The lifting screw of a mast stands on this part, which also closes the mast's foot from below and carries the motor.

Datum: the foot's lower end face, heights upward.
- Foot: 104 mm outside, 82 mm bore, four M5 threads on a radius of 46.5 mm at 45° to the main axes.
- Lifting screw: a 12 mm shank in a ball bearing 12 × 28 × 8 mm. The screw's shoulder rests on the bearing at +15 mm.
- Motor: its mounting face at -10 mm, two M4 screws 26 mm to each side of the axis.
- A guard tube, 40 mm outside and 32 inside, stands round the bearing with its lower end at +3 mm.
- A cable gland M12 × 1.5 from below, 28 mm from the axis, square to the line of the motor's screws.
- Thrust: up to 600 N down.

Inside a closed hull; 100 a year.

Foot, guard tube, bearing and motor must share one axis, so I turn the part from 6061 bar and drill the holes in a jig. It stays bare, since it lives inside the hull.

A 104 mm flange, 10 mm thick, sets the motor's face at the right height and takes four 5.5 mm holes. Above it an 81.9 mm step, 3 mm high, centres the part in the foot and gives the guard tube its seat. A slim 31.9 mm neck then enters the guard tube.

The bearing sits in the top of this neck, in a 27.98 mm seat 8 mm deep, with about 2 mm of wall round it. Below the seat the bore narrows to 24 mm. That leaves a 2 mm ledge under the outer ring for the 600 N, clear of the turning inner ring. The M4 and gland threads run through the full 13 mm.

CAD program (OpenSCAD, mm):

```openscad
// Lift plate. z = 0 is the motor's mounting face; the foot's lower end face, the datum of the brief, is at z = 10.

$fn = 192;
eps = 0.01;

PLATE_BOLT_R = 46.5;
PLATE_BOLT_CLEAR = 5.5;
COIL_R = 28;
COIL_D = 12;
LIFT_SCREW_R = 26;
LIFT_SCREW_D = 4;

// Outside diameters and the heights of their upper ends
plate_d = 104;
plate_top = 10;
foot_d = 81.9;
foot_top = 13;
neck_d = 31.9;
neck_top = 25;

// Inside diameters; the wider one runs from seat_z to the top
bore_d = 24;
seat_d = 27.98;
seat_z = 17;

edge = 0.6;

// The half section of a turned piece.
module turned() {
    plate_r = plate_d / 2;
    foot_r = foot_d / 2;
    neck_r = neck_d / 2;
    bore_r = bore_d / 2;
    seat_r = seat_d / 2;

    polygon([
        // outside, upward
        [plate_r - edge, 0],
        [plate_r, edge],
        [plate_r, plate_top - edge],
        [plate_r - edge, plate_top],
        [foot_r, plate_top],
        [foot_r, foot_top - edge],
        [foot_r - edge, foot_top],
        [neck_r, foot_top],
        [neck_r, neck_top - edge],
        [neck_r - edge, neck_top],
        // inside, downward
        [seat_r + edge, neck_top],
        [seat_r, neck_top - edge],
        [seat_r, seat_z],
        [bore_r + edge, seat_z],
        [bore_r, seat_z - edge],
        [bore_r, edge],
        [bore_r + edge, 0]
    ]);
}

// A hole through the given depth, from z = 0 up.
module bore(d, depth) {
    translate([0, 0, -eps])
        cylinder(d = d, h = depth + 2 * eps);
}

difference() {
    rotate_extrude() turned();

    // Plate bolts
    for (angle = [45 : 90 : 315])
        rotate([0, 0, angle])
            translate([PLATE_BOLT_R, 0, 0])
                bore(PLATE_BOLT_CLEAR, plate_top);

    // Lift screws
    for (s = [-1, 1])
        translate([0, s * LIFT_SCREW_R, 0])
            bore(LIFT_SCREW_D, foot_top);

    // Coil
    translate([COIL_R, 0, 0])
        bore(COIL_D, foot_top);
}
```
